An air gripper that lifts pallet dividers is carried by this part on a welded, daily washed robot tool, of which 80 are built a year. From the gripper's centre, with x along its jaws, its 90 x 92 mm body is held by four M6 screws at x = ±12, y = ±28 mm; behind, two upright ribs, 4 mm thick with inner faces 82 mm apart, offer straight edges from x = -112 to 95. Two M8 screws of the tool's mounting must be put in past this part after welding: their 13 mm heads and the key travel at 22 degrees to the ribs' edges, and cross them at x = -100, y = ±13. Gripper, jaws and divider weigh about 5 kg.

The ribs already give a flat seat, so a flat plate is enough: 6 mm of 304, cut by laser and tapped. It is 204 mm long, about as long as the ribs' edges, and 100 mm wide, which leaves 5 mm outside each rib for a weld.

The gripper's four M6 threads are cut in the plate itself, one diameter long. Nuts behind it would be hard to reach between the ribs.

The mounting screws decide the lower end. On a 22-degree slant, a 13 mm head needs 6.5 / sin 22° = 17 mm along the plate each way, so up to x = -83. A notch, 48 mm wide, therefore runs in from the end to x = -66 and leaves 4.5 mm beside each head. Its corners are rounded to 12 mm.

A 36 mm hole sits near the other end, at x = 66, clear of the gripper's body.

CAD program (FreeCAD, mm):

```python
"""Gripper plate. x and y run from the gripper's centre; the gripper sits on the face at z = -70, toward +z, and the ribs meet the face at z = -76."""

import FreeCAD as App
import Part
from FreeCAD import Vector


def corners(x, y):
    return [(x, y), (-x, y), (-x, -y), (x, -y)]


def block(x0, x1, y0, y1, z0, z1, r):
    box = Part.makeBox(x1 - x0, y1 - y0, z1 - z0, Vector(x0, y0, z0))
    upright = [e for e in box.Edges if abs(e.Vertexes[0].Z - e.Vertexes[1].Z) > 1e-6]
    return box.makeFillet(r, upright)


def drill(points, d, z, depth):
    return [Part.makeCylinder(d / 2, depth, Vector(x, y, z - depth)) for x, y in points]


DECK_T = 6
DECK_HALF = 50
SLOPE_Z, SLOPE_X = -70, (-112, 92)  # the gripper's plate, along the gripper's own axes
SLOPE_THREADS = drill(corners(12, 28), 6, SLOPE_Z, DECK_T)  # thread at its major diameter

plate = block(*SLOPE_X, -DECK_HALF, DECK_HALF, SLOPE_Z - DECK_T, SLOPE_Z, 4)
plate = plate.cut(block(SLOPE_X[0] - 20, -66, -24, 24, SLOPE_Z - DECK_T, SLOPE_Z, 12))
plate = plate.cut(SLOPE_THREADS + drill([(66, 0)], 36, SLOPE_Z, DECK_T))

result = plate
Part.show(result)
```
